Five servo sockets stand side by side at the wrist end of a sensor glove, and this part carries them above a curved metal plate. The datum is the plate's M2.5 thread on the thumb side. The second M2.5 thread is 59.3 mm across the hand and 5.8 mm lower. The plate rises 9 degrees toward the hand's middle at the first and falls 22 degrees outward at the second. The sockets' undersides lie 9.9 mm above the datum, and the middle of the row is 40.9 mm across from it. Their shrouds are 3.7 mm wide each and 10.4 mm high, and run from 13.5 mm in front of the threads to 6 mm behind. Narrower tails, 7.9 mm high, continue 7.5 mm toward the forearm. Any lead may be tugged toward the forearm with 20 N. One is needed a year.

Two feet at different heights and slopes, with a level seat between them, call for a bridge. It is one laser-cut piece of 1.21 mm 5052 sheet with four bends, so each foot lies flat on its part of the curved plate.

The strip is 10 mm wide. A tug acts along that width, where the section is stiff: if the outer leg took it all, it would bend at 20 × 20.8 / 20 = 21 MPa. Each foot also twists about its one screw, which is to be tested.

From the top a table 18.5 mm across, the width of five 3.7 mm sockets, runs forward under their shrouds. Behind the shrouds it narrows to a 15.5 mm neck for a 2.5 mm cable tie, drawn round all five tails. Ears 18.5 mm wide behind the neck leave a 1.5 mm shoulder on each side. A tug presses the shrouds against the tie, and the tie against these shoulders. The feet have 2.9 mm holes for M2.5 screws and rounded ends.

The part in CadQuery (millimetres):

```python
"""Plug bracket, in the glove's own coordinates: x toward the forearm, y toward the little finger, z up.

The datum, the thumb-side thread at the plate's upper face, is at (93.5, -5.0, 58.1).
"""

import math
import cadquery as cq

BACK_T, BACK_R, BACK_CROWN, BACK_FLAT = 1.52, 105, (15, 60), -9
BRIDGE_T, BRIDGE_R, BRIDGE_W, BRIDGE_X = 1.21, 1.21, 10, 93.5
BRIDGE_SCREWS, BRIDGE_HEEL, BRIDGE_TOE = (-20, 40), (6, 5), 4.5  # arcs; screw to the first bend, and to the end
BRIDGE_TOP, BRIDGE_SPAN = 68, (23.5, 47)
TABLE_NECK, TABLE_EARS, TABLE_CORNER = 15.5, 2.5, 1  # the bracket's top runs on under the sockets, and behind them to a neck for the cable tie
TIE_W = 2.5
SOCKET = (19.5, 3.7, 10.4)
SOCKET_X, SOCKET_Y = 80, 28.5
PLUG_ORDER = ("Thumb", "Index", "Middle", "Ring", "Little")
BRIDGE_HOLE = 2.9


def spot(place, x=0, y=0, z=0):
    return (place * cq.Location((x, y, z))).toTuple()[0]


BACK_AXIS = cq.Location((0, BACK_CROWN[0], BACK_CROWN[1] - BACK_R))
BACK_MID = BACK_R - BACK_T / 2
FLAT_END = BACK_MID * math.radians(BACK_FLAT)


def on_back(x, arc):
    """A place on the back plate's upper face, z outward."""
    rolled = max(arc, FLAT_END)
    roll = cq.Location((0, 0, 0), (1, 0, 0), -math.degrees(rolled / BACK_MID))
    return BACK_AXIS * roll * cq.Location((x, arc - rolled, BACK_R))


BRIDGE_FOOT = [on_back(BRIDGE_X, arc) for arc in BRIDGE_SCREWS]
PACK_W = len(PLUG_ORDER) * SOCKET[1]
PACK = (SOCKET_X + SOCKET[0], SOCKET_Y + (PACK_W - SOCKET[1]) / 2, BRIDGE_TOP)  # on the table, in the middle of the shrouds' rear edge


def strip(plane, points, t, r):
    """The edge of a bent strip: its middle line runs through points, with the inside radius r at each."""
    points = [cq.Vector(*p) for p in points]
    ways = [(b - a).normalized() for a, b in zip(points, points[1:])]

    def side(d):
        """One side of the strip: its start, the two ends of each bend, and its end."""
        across = [cq.Vector(-w.y, w.x) * d for w in ways]
        line = [points[0] + across[0]]
        for i, corner in enumerate(points[1:-1]):
            setback = (r + t / 2) * math.tan(ways[i].getAngle(ways[i + 1]) / 2)
            line.append(corner - ways[i] * setback + across[i])
            line.append(corner + ways[i + 1] * setback + across[i + 1])
        line.append(points[-1] + across[-1])
        return [(p.x, p.y) for p in line]

    left, right = side(t / 2), side(-t / 2)
    outline = plane.moveTo(*right[0])
    for line in (left, right[::-1]):
        outline = outline.lineTo(*line[0])
        for start, end in zip(line[1:-1:2], line[2:-1:2]):
            outline = outline.lineTo(*start).tangentArcPoint(end, relative=False)
        outline = outline.lineTo(*line[-1])
    return outline.close()


def bridge_line():
    """The middle line of the plug bracket, as (y, z): near foot, ramp, top, far leg and foot."""
    on_foot = lambda k, y: tuple(spot(BRIDGE_FOOT[k], 0, y, BRIDGE_T / 2))[1:]
    top = [(y, BRIDGE_TOP - BRIDGE_T / 2) for y in BRIDGE_SPAN]
    return [on_foot(0, -BRIDGE_TOE), on_foot(0, BRIDGE_HEEL[0]), *top, on_foot(1, -BRIDGE_HEEL[1]), on_foot(1, BRIDGE_TOE)]


def slab(x, length, width):
    """A piece of the table, from x behind the shrouds' rear edge."""
    return cq.Workplane("XY", origin=(PACK[0] + x, PACK[1], PACK[2] - BRIDGE_T)).box(
        length, width, BRIDGE_T, centered=(False, True, False)
    )


def table():
    """The table under the sockets, about the middle of their shrouds' rear edge."""
    strip_edge = BRIDGE_X + BRIDGE_W / 2 - PACK[0]
    neck = slab(strip_edge, TIE_W - strip_edge, TABLE_NECK)
    rest = slab(-SOCKET[0], SOCKET[0] + strip_edge, PACK_W).edges("|Z and <X").fillet(TABLE_CORNER)
    ears = slab(TIE_W, TABLE_EARS, PACK_W).edges("|Z").fillet(TABLE_CORNER)
    return rest.union(neck).union(ears)


part = (
    strip(cq.Workplane("YZ", origin=(BRIDGE_X, 0, 0)), bridge_line(), BRIDGE_T, BRIDGE_R)
    .extrude(BRIDGE_W / 2, both=True)
    .edges()
    .filter(lambda e: e.geomType() == "LINE" and abs(e.Length() - BRIDGE_T) < 0.01)
    .fillet(BRIDGE_W / 2 - 1)
    .union(table())
)
for foot in BRIDGE_FOOT:
    part = part.cut(cq.Workplane(cq.Plane(foot)).cylinder(3, BRIDGE_HOLE / 2))

result = part
```
